- Visible top skin of a robot mower, over its sealed housing. Sun, rain, hosing and knocks; it carries nothing. 60,000 a year.
- Datum: x from the centreline, y rearward, z from the ground, in mm.
- Styled surface, flush with the rear deck. Heights at x = 55 / 110 / 165: y −50: 245 / 220 / 198; y 20: 266 / 246 / 219; y 90: 273 / 258 / 232; y 160: 272 / 260 / 238.
- Lower edge: z 198 at y −78, 184 at y 0, 220 at y 135, 226 at y 200. Widest at y −35, x ±197.
- The deck fills the middle from y 57 back; half width 42 there, 60 at y 98, 52 at y 114, 68 at y 150, 73 at y 192, 110 at y 226.
- The camera pedestal fills the front middle. At z 182 it reaches x ±66.4 at y −76 and ±64.9 at its back, y −11.5; going up, its sides lean in 6.5° and its back 6°.
- The housing's roof lies 6.5 below the surface. Six pads with 3.3 holes, reached from inside, lie 18 to 19 below the surface, in wells 7.6 wide at the pad, at (±104, −20), (±160, 36), (±128, 118).

The skin sees weather and knocks but no working load, so I choose ASA, which keeps its colour in sun, injection moulded in one piece.

A 2.5 mm wall leaves nearly 4 mm above the housing's roof, so the skin can give under a knock before it touches. The outer sides lean 12° to 28°, which lets the polished cavity release them, and the mould parts along the lower edge, where no line shows. The shoulder between top and sides has a 6 mm radius outside, and the inside follows it at even thickness.

Six bosses, 6.2 mm at the tip, reach down to the pads and take 2.9 mm tapping screws from inside, so no screw shows. Their pilot holes stop 3.2 mm below the outer surface. At the foot a boss's wall is about 2.2 mm, nine tenths of the skin's, where a visible face allows about six tenths; on a plain skin, sink marks would be expected above all six. So the skin's inside has a round-bottomed groove about each foot, 0.75 mm deep and about 2 mm wide, which leaves 1.6 to 1.8 mm of skin. The skin slopes by up to about 30° at the bosses; the groove lies along that slope, and its flanks are flat enough for the core to draw straight down. It makes the sink shallower, but doesn't rule out a faint mark. Toward the deck I leave a 0.4 mm seam. The opening for the pedestal leans as the pedestal does, but is roomier: the gap is 0.8 mm at the front and grows to 2.5 mm behind the pedestal.

The part in build123d (millimetres):

```python
"""Main cover."""

import math
from functools import cache
from build123d import *

WALL = 2.5
DRAFT = 0.75
LEAST_DRAFT = 0.55
FIXING = {2.2: (5.2, 1.7, 2.6), 2.9: (6.2, 2.3, 3.3), 3.5: (7.4, 2.7, 4), 4.2: (8.6, 3.3, 4.6)}  # tapping screw: boss, pilot hole, clearance hole
COVER_EDGE = [(-340, 198), (-78, 198), (-35, 185), (0, 184), (135, 220), (200, 226), (310, 226)]
COVER_PLAN = [(45, -89, 8), (197, -35, 24), (191, 141, 18), (76, 197, 12), (68, 246, 14)]
COVER_LEAN = (28, 28, 28, 12, 15, 22)
NOSE_LEAN = (36, 2, 6.5, 6)
CROWN_X, CROWN_Y = (0, 55, 110, 165, 220), range(-120, 301, 70)
CROWN = [(222, 214, 194, 172, 148), (255, 245, 220, 198, 172), (273, 266, 246, 219, 184), (278, 273, 258, 232, 196), (279, 272, 260, 238, 208), (279, 272, 256, 228, 196), (277, 269, 248, 212, 174)]
SPINE_Y, SPINE, SPINE_CAMBER = range(-320, 1, 40), (152, 180, 198, 213, 227, 242, 254, 263, 270), 16  # the camber falls so far at 80 from the middle
FACET_AT, FACET_SLOPE = (0, -79, 199), 46  # the steep facet of the cover beside the camera pedestal
COVER_GAP = 6.5
SEAM_GAP = 0.4
COVER_BLEND = 6
DECK_PLAN = [(42, 57, 12), (60, 98, 6), (52, 114, 4), (68, 150, 40), (73, 192, 4), (110, 226, 2), (110, 280, 2)]
NOTCH_PLAN = [(66.8, -130, 0), (66.8, -9.4, 9.6)]
COVER_SCREWS = [(104, -20), (160, 36), (128, 118)]
COVER_BOSS = 12
FOOT_GROOVE = (4, 2, 0.75)  # relief round a boss's foot, against sink marks: radius of the ring, radius of its section, depth in the skin
NOSE_SKIN = 2.7
TRAY_Z = 256


def tan(degrees):
    return math.tan(math.radians(degrees))


def both(points):
    """The points of the left side and their mirror images, anticlockwise."""
    return [*points, *((-p[0], *p[1:]) for p in reversed(points))]


def level(profile, y):
    """Height of a side profile at y."""
    (y0, z0), (y1, z1) = next(pair for pair in zip(profile, profile[1:]) if y <= pair[1][0])
    return z0 + (z1 - z0) * (y - y0) / (y1 - y0)


def walls(corners, z0, z1, lean=DRAFT, inset=0, foot=None):
    """A solid from z0 to z1 whose flat sides pass through the anticlockwise corners at the height foot (a number or a side profile),
    set in by inset. They lean inward going up: by one angle, or by (front, the left sides in turn, rear)."""
    leans = [*lean[1:], *lean[-2:0:-1], lean[0]] if isinstance(lean, tuple) else [lean] * len(corners)
    points = [Vector(x, y, level(foot, y) if isinstance(foot, list) else z0 if foot is None else foot) for x, y, _ in corners]
    planes = []
    for p, q, angle in zip(points, points[1:] + points[:1], leans):
        inward = Vector(p.Y - q.Y, q.X - p.X).normalized()
        normal = (inward * tan(angle) + Vector(0, 0, 1)).cross(q - p).normalized()
        planes.append((normal, normal.dot(p) + inset))

    low, high, rounds = [], [], {}
    for (m, c), (n, d), (_, _, r) in zip(planes[-1:] + planes, planes, corners):
        turn = m.X * n.Y - m.Y * n.X
        for ring, z in ((low, z0), (high, z1)):
            ring.append(Vector(((c - m.Z * z) * n.Y - (d - n.Z * z) * m.Y) / turn, ((d - n.Z * z) * m.X - (c - m.Z * z) * n.X) / turn, z))
        if r and (r := r - math.copysign(1, turn) * inset) > 0.3:
            rounds.setdefault(r, []).append((low[-1] + high[-1]) / 2)
    faces = [low[::-1], high, *([low[k - 1], low[k], high[k], high[k - 1]] for k in range(len(low)))]
    solid = Solid(Shell([Face(Wire.make_polygon(face)) for face in faces]))
    for r, middles in rounds.items():
        edges = [(edge.center(), edge) for edge in solid.edges()]
        solid = solid.fillet(r, [min(edges, key=lambda found: (found[0] - middle).length)[1] for middle in middles])
    return solid


def peg(x, y, d, root, tip, draft=DRAFT):
    """A drafted boss or core pin that is d across at its tip."""
    return Solid.make_cone(d / 2 + abs(tip - root) * tan(draft), d / 2, abs(tip - root), Plane((x, y, root), z_dir=(0, 0, tip - root)))


def pilot(x, y, screw, mouth, end):
    """The drafted hole for a tapping screw; it has its size where the screw grips."""
    return peg(x, y, FIXING[screw][1] - 2 * max(abs(end - mouth) - 5, 0) * tan(LEAST_DRAFT), mouth, end, LEAST_DRAFT)


def below(profile, rise=0, reach=300):
    """All that lies under a side profile, raised by rise."""
    points = [(-reach, y, z + rise) for y, z in profile]
    return Solid.extrude(Face(Wire.make_polygon([*points, (-reach, profile[-1][0], 0), (-reach, profile[0][0], 0)])), (2 * reach, 0, 0))


def slab(z0, z1, size=900):
    return Solid.make_box(size, size, z1 - z0, Plane((-size / 2, -size / 2, z0)))


def common(solid, *others):
    for other in others:
        solid = Compound(solid.intersect(other).solids())
    return solid


@cache
def crown():
    """The top surface of the main cover and the rear deck."""
    rows = [[(x, y, z) for x, z in both(list(zip(CROWN_X, heights))[::-1])] for y, heights in zip(CROWN_Y, CROWN)]
    return Face.make_surface_from_array_of_points([row[:4] + row[5:] for row in rows], tol=1, min_deg=3, max_deg=6)


@cache
def spine():
    """The top surface of the nose cover and the camera base."""
    rows = [[(x, y, z - SPINE_CAMBER * (x / 80) ** 2) for x in range(-80, 81, 40)] for y, z in zip(SPINE_Y, SPINE)]
    return Face.make_surface_from_array_of_points(rows, tol=1, min_deg=3, max_deg=6)


def under(surface, drop=0):
    return Solid.extrude(surface.moved(Location((0, 0, -drop))), (0, 0, -160))


def height(surface, x, y):
    return round(surface.find_intersection_points(Axis((x, y, 0), (0, 0, 1)))[0][0].Z, 1)


def roof(x, y):
    """Height of the upper housing's top."""
    if y > 200:
        return TRAY_Z
    return height(spine(), x, y) - NOSE_SKIN if abs(x) < 60 and y < 0 else height(crown(), x, y) - COVER_GAP


def well_floor(x, y):
    """Where a cover's boss stands in its well in the upper housing."""
    return round(roof(x, y)) - COVER_BOSS


def skin(t):
    """The shape that main cover and rear deck share, set in by t."""
    facet = Plane(FACET_AT, (1, 0, 0), (0, -tan(FACET_SLOPE), 1)).offset(-t).location * slab(0, 200)
    return common(walls(both(COVER_PLAN), 155, 284, COVER_LEAN, t, COVER_EDGE), under(crown(), 1.1 * t)).cut(facet)


def blended_skin(t):
    """The skin of main cover and rear deck with its round shoulder, set in by t."""
    with BuildPart(mode=Mode.PRIVATE) as body:
        add(skin(t))
        fillet(body.faces().filter_by(GeomType.BSPLINE).sort_by(SortBy.AREA)[-1].edges(), COVER_BLEND - t)
    return body.part


def foot_groove(x, y):
    """The ring that cuts the groove round a boss's foot; it lies along the slope of the skin's inside."""
    ring, section, depth = FOOT_GROOVE
    upright = (height(crown(), x - 5, y) - height(crown(), x + 5, y), height(crown(), x, y - 5) - height(crown(), x, y + 5), 10)  # square to the skin
    inside = Plane((x, y, height(crown(), x, y) - 1.1 * WALL), z_dir=upright)
    return Solid.make_torus(ring, section, inside.offset(depth - section))


def skin_shell(screws, seat):
    """Main cover and rear deck before they are parted, with screw bosses that end at seat(x, y)."""
    with BuildPart(mode=Mode.PRIVATE) as shell:
        add(blended_skin(0))
        room = blended_skin(WALL).solid().fuse(*(foot_groove(x, y) for x, y in screws)).cut(*(peg(x, y, FIXING[2.9][0], height(crown(), x, y) + 3, seat(x, y)) for x, y in screws))
        add([room, below(COVER_EDGE)], mode=Mode.SUBTRACT)
        add([pilot(x, y, 2.9, seat(x, y), height(crown(), x, y) - 3.2) for x, y in screws], mode=Mode.SUBTRACT)
    return shell.part


with BuildPart() as cover:
    add(skin_shell(both(COVER_SCREWS), well_floor))
    add(walls(both(DECK_PLAN), 200, 290, 0, -SEAM_GAP), mode=Mode.SUBTRACT)
    add(walls(both(NOTCH_PLAN), 170, 290, (0, *NOSE_LEAN[2:]), -SEAM_GAP, 182), mode=Mode.SUBTRACT)

result = cover.part
```
